Please design the lid that closes the underside of a sealed servo case, 10,000 a year, for wet outdoor use at −10 to 60 °C. Datum: centre of the aluminium case's lower face, heights down from it.

The case is 58.6 × 28.6 mm inside, with round ends. A Ø5.4 boss round each screw runs out into its corners, and a cradle for the motor, bored Ø24.5, fills its sides from X 9 to 25.4. A gasket round its rim must end up 0.8 mm thick; it reaches 1.5 mm in from a 64 × 32 outline at the sides and 2.25 at the ends. Four Ø2.5 screws at X ±25.4, Y ±11.8 come from below and clamp the whole servo. Their heads are 4.8 × 2.07, each with a 2.5 × 0.7 O-ring, and mustn't stand out.

Inside, the motor can (Ø24.4, at X 15.4) ends 0.1 above the datum, and its solder tabs reach 1.9 below. The circuit board's underside is at 1.1 below and needs support at the −X end. A rubber lead flange, 10 wide, stands inside the −X wall. There is 9 mm of room below the datum.

The lid has to hold a gasket flat, locate itself and hide four screw heads, all within 5.2 mm of height. Moulding in PA6-GF30 gives those details in one shot, and the glass keeps the rim stiff between screws.

A land 0.8 mm high seats on the aluminium and sets the gasket's squeeze, however hard the screws are driven. Lips 1.2 mm high enter the case with 0.25 mm of play; an 11 mm gap in them clears the lead's flange. The floor is 1.5 mm thick and stays 0.6 mm below the motor's tabs.

The screw heads sit in notches 2.1 mm deep and 5.6 wide. These are open to the ends, so mud can be washed out. Above each head a recess 0.55 deep squeezes the 0.7 mm O-ring by a fifth. The two bosses at the motor end are cut back 0.5 mm, so a slightly long can doesn't lift the lid off its gasket. Two Ø2 posts at X −19 carry the board.

CAD program (FreeCAD, mm):

```python
"""Bottom cover. The origin is in the middle of its underside, 4 mm below the case's lower face, and Z points up."""

import math
import FreeCAD as App
import Part
from FreeCAD import Vector

LENGTH = 64
WIDTH = 32
END_R, CORNER_R = 30.7, 1.5
END_X = LENGTH / 2 - END_R
DRAFT = 1
ROOT_R = 0.5
BOTTOM_TOP = 3.2
CASE_BOTTOM = 4
SCREW_X, SCREW_Y = 25.4, 11.8
SCREWS = [(i * SCREW_X, j * SCREW_Y) for i in (-1, 1) for j in (-1, 1)]
SCREW_CLEAR = 2.7
SCREW_SEAT = 2.1
STAGE_1 = (0.4, 12, 56, 0.3)
STAGE_4 = (0.6, 14, 42, 0.3)
OUTPUT_X = -15
MIDDLE_X = OUTPUT_X + STAGE_4[0] * (STAGE_4[1] + STAGE_4[2]) / 2
MOTOR_X = MIDDLE_X + STAGE_1[0] * (STAGE_1[1] + STAGE_1[2]) / 2
CASE_INSET, CASE_END_INSET = 0.4, 0.8
SIDE_WALL, END_WALL = 1.3, 1.9
CRADLE_D = 24.5
CHANNEL_D = 3
SEAL_INSIDE, SEAL_ROOM = (1.5, 2.25), 0.2
LAND_INSETS = [inset + SEAL_ROOM for inset in SEAL_INSIDE]
HEAD_SEAL_RECESS_D = 4.1
HEAD_SEAL_DEPTH = 0.55
LIP_T, LIP_H, LIP_DRAFT, LIP_PLAY, LIP_END_X = 1.1, 1.2, 3, 0.25, 6
LIP_INSETS = (CASE_INSET + SIDE_WALL + LIP_PLAY, CASE_END_INSET + END_WALL + LIP_PLAY)
BOTTOM_END_INSET, BOTTOM_DRAFT, BOTTOM_EDGE_R = 0.35, 2, 0.5
BOTTOM_FLOOR = 1.5
HEAD_NOTCH_W, HEAD_NOTCH_WALL = 5.6, 1
MOTOR_END_RELIEF = 0.5  # two screw bosses are cut back under the motor's rim
BOARD_POSTS, BOARD_POST_D = [(-19, -11), (-19, 11)], 2  # far from the motor, so that the board can bend to suit a long one
MOTOR_L = 27
MOTOR_FACE_Z = 31.1
BOARD_T = 1.2
BOARD_Z = MOTOR_FACE_Z - MOTOR_L - BOARD_T
ANCHOR_W = 10


def plan(z, inset, end_inset, corner=CORNER_R):
    """The case's outline at height z, set in at the sides and at the ends."""
    half, radius = WIDTH / 2 - inset, END_R - end_inset
    # centre of the corner's arc, its middle, and its end on the end's arc
    cy = half - corner
    cx = END_X + math.sqrt((radius - corner)**2 - cy**2)
    angle = (math.atan2(cy, cx - END_X) + math.pi / 2) / 2
    mx, my = cx + corner * math.cos(angle), cy + corner * math.sin(angle)
    scale = radius / (radius - corner)
    tx, ty = END_X + (cx - END_X) * scale, cy * scale
    end = END_X + radius

    def line(a, b):
        return Part.LineSegment(Vector(*a, z), Vector(*b, z)).toShape()

    def arc(a, b, c):
        return Part.Arc(Vector(*a, z), Vector(*b, z), Vector(*c, z)).toShape()

    return Part.Wire([
        line((-cx, -half), (cx, -half)),
        arc((cx, -half), (mx, -my), (tx, -ty)),
        arc((tx, -ty), (end, 0), (tx, ty)),
        arc((tx, ty), (mx, my), (cx, half)),
        line((cx, half), (-cx, half)),
        arc((-cx, half), (-mx, my), (-tx, ty)),
        arc((-tx, ty), (-end, 0), (-tx, -ty)),
        arc((-tx, -ty), (-mx, -my), (-cx, -half)),
    ])


def corner_bosses(z, d, height):
    """Bosses of diameter d round the four screws, run out into the corners of the case."""
    run = WIDTH / 2 - SCREW_Y + 1
    size = d + run
    bosses = []
    for i in (-1, 1):
        for j in (-1, 1):
            x, y = i * (SCREW_X + run / 2), j * (SCREW_Y + run / 2)
            box = Part.makeBox(size, size, height, Vector(x - size / 2, y - size / 2, z))
            bosses.append(box.makeFillet(d / 2, [e for e in box.Edges if e.BoundBox.ZLength > 1]))
    return bosses


def land(z, height):
    """The face that seats on the aluminium case and limits the gasket's squeeze; it is notched at the screws."""
    up = Vector(0, 0, height)
    face = Part.Face(plan(z, *LAND_INSETS)).extrude(up)
    return face.cut([Part.Face(notch).extrude(up) for notch in screw_notches(z, CHANNEL_D)])


def screw_notches(z, width, growth=0.0):
    """Outlines of slots that run from the screws out past the ends."""
    r = width / 2 + growth
    notches = []
    for x, y in SCREWS:
        x0, x1 = (x, x + 2 * width) if x > 0 else (x - 2 * width, x)
        a, b = Vector(x0, y - r, z), Vector(x1, y - r, z)
        c, d = Vector(x1, y + r, z), Vector(x0, y + r, z)
        notches.append(Part.Wire([
            Part.LineSegment(a, b).toShape(),
            Part.Arc(b, Vector(x1 + r, y, z), c).toShape(),
            Part.LineSegment(c, d).toShape(),
            Part.Arc(d, Vector(x0 - r, y, z), a).toShape(),
        ]))
    return notches


def lip_block(z, x0, x1, y0, y1):
    """A block as high as the lips, with draft on its four sides."""
    t = LIP_H * math.tan(math.radians(LIP_DRAFT))
    top = z + LIP_H
    along_x = Part.Face(Part.makePolygon([
        Vector(x0, y0, z), Vector(x0, y1, z), Vector(x0, y1 - t, top), Vector(x0, y0 + t, top), Vector(x0, y0, z),
    ])).extrude(Vector(x1 - x0, 0, 0))
    along_y = Part.Face(Part.makePolygon([
        Vector(x0, y0, z), Vector(x1, y0, z), Vector(x1 - t, y0, top), Vector(x0 + t, y0, top), Vector(x0, y0, z),
    ])).extrude(Vector(0, y1 - y0, 0))
    return along_x.common(along_y)


def case_lips(z, gap):
    """The lips that centre the lid in the aluminium case; they stop short of its screw bosses and the motor's cradle, and leave a gap for the lead."""
    side, end = LIP_INSETS
    boss_r = (HEAD_NOTCH_W + 2 * HEAD_NOTCH_WALL + 1) / 2
    x, y = SCREW_X - boss_r, SCREW_Y - boss_r
    half, radius = WIDTH / 2 - side, END_R - end
    t = LIP_H * math.tan(math.radians(LIP_DRAFT))

    # the ends' curved wall, round the centre of the left end's arc
    centre = Vector(-END_X, 0, z)
    wall = Part.makeCone(radius, radius - t, LIP_H, centre)
    wall = wall.cut(Part.makeCone(radius - LIP_T, radius - LIP_T + t, LIP_H, centre))
    right_wall = wall.rotated(Vector(0, 0, 0), Vector(0, 0, 1), 180)

    return [
        lip_block(z, -x, LIP_END_X, -half, -half + LIP_T),
        lip_block(z, -x, LIP_END_X, half - LIP_T, half),
        right_wall.common(lip_block(z, LENGTH / 2 - 8, LENGTH / 2, -y, y)),
        wall.common(lip_block(z, -LENGTH / 2, -LENGTH / 2 + 8, -y, -gap / 2)),
        wall.common(lip_block(z, -LENGTH / 2, -LENGTH / 2 + 8, gap / 2, y)),
    ]


def tray(floor, top, insets, boss_d):
    """The lid's hollow, between the screw bosses."""
    hollow = Part.Face(plan(floor, *insets)).extrude(Vector(0, 0, top - floor))
    hollow = hollow.cut(corner_bosses(floor, boss_d, top - floor)).Solids[0]
    # the sharp upright edges are those where the bosses meet the outline, beyond the screws' centres
    sharp = [e for e in hollow.Edges if e.BoundBox.ZLength > 1
             and (abs(e.CenterOfMass.x) > SCREW_X + 0.1 or abs(e.CenterOfMass.y) > SCREW_Y + 0.1)]
    hollow = hollow.makeFillet(1.5 * ROOT_R, sharp)
    return hollow.makeFillet(ROOT_R, [e for e in hollow.Edges if e.CenterOfMass.z < floor + 1e-4])


taper = BOTTOM_TOP * math.tan(math.radians(BOTTOM_DRAFT))
bottom = Part.makeLoft([
    plan(0, taper, BOTTOM_END_INSET + taper, CORNER_R - taper),
    plan(BOTTOM_TOP, 0, BOTTOM_END_INSET),
], True, True)
bottom = bottom.makeFillet(BOTTOM_EDGE_R, [e for e in bottom.Edges if e.CenterOfMass.z < 1e-4])
bottom = bottom.fuse(land(BOTTOM_TOP, CASE_BOTTOM - BOTTOM_TOP)).removeSplitter()
bottom = bottom.cut(tray(BOTTOM_FLOOR, CASE_BOTTOM, [inset + LIP_T for inset in LIP_INSETS], HEAD_NOTCH_W + 2 * HEAD_NOTCH_WALL))
bottom = bottom.cut(Part.makeCylinder(CRADLE_D / 2 + LIP_PLAY, MOTOR_END_RELIEF, Vector(MOTOR_X, 0, CASE_BOTTOM - MOTOR_END_RELIEF)))

post_h = BOARD_Z - BOTTOM_FLOOR
post_top_r = BOARD_POST_D / 2 - post_h * math.tan(math.radians(DRAFT))
posts = [Part.makeCone(BOARD_POST_D / 2, post_top_r, post_h, Vector(x, y, BOTTOM_FLOOR)) for x, y in BOARD_POSTS]
bottom = bottom.multiFuse(case_lips(CASE_BOTTOM, ANCHOR_W + 1) + posts).removeSplitter()

# notches for the screw heads, open to the ends
growth = SCREW_SEAT * math.tan(math.radians(DRAFT))
cuts = [Part.makeLoft([low, high], True, True)
        for low, high in zip(screw_notches(0, HEAD_NOTCH_W, growth), screw_notches(SCREW_SEAT, HEAD_NOTCH_W))]
bottom = bottom.cut(cuts)
for x, y in SCREWS:
    seat = Vector(x, y, SCREW_SEAT)
    bottom = bottom.cut(Part.makeCylinder(HEAD_SEAL_RECESS_D / 2, HEAD_SEAL_DEPTH, seat))
    bottom = bottom.cut(Part.makeCylinder(SCREW_CLEAR / 2, CASE_BOTTOM - SCREW_SEAT, seat))

result = bottom.removeSplitter()
Part.show(result)
```
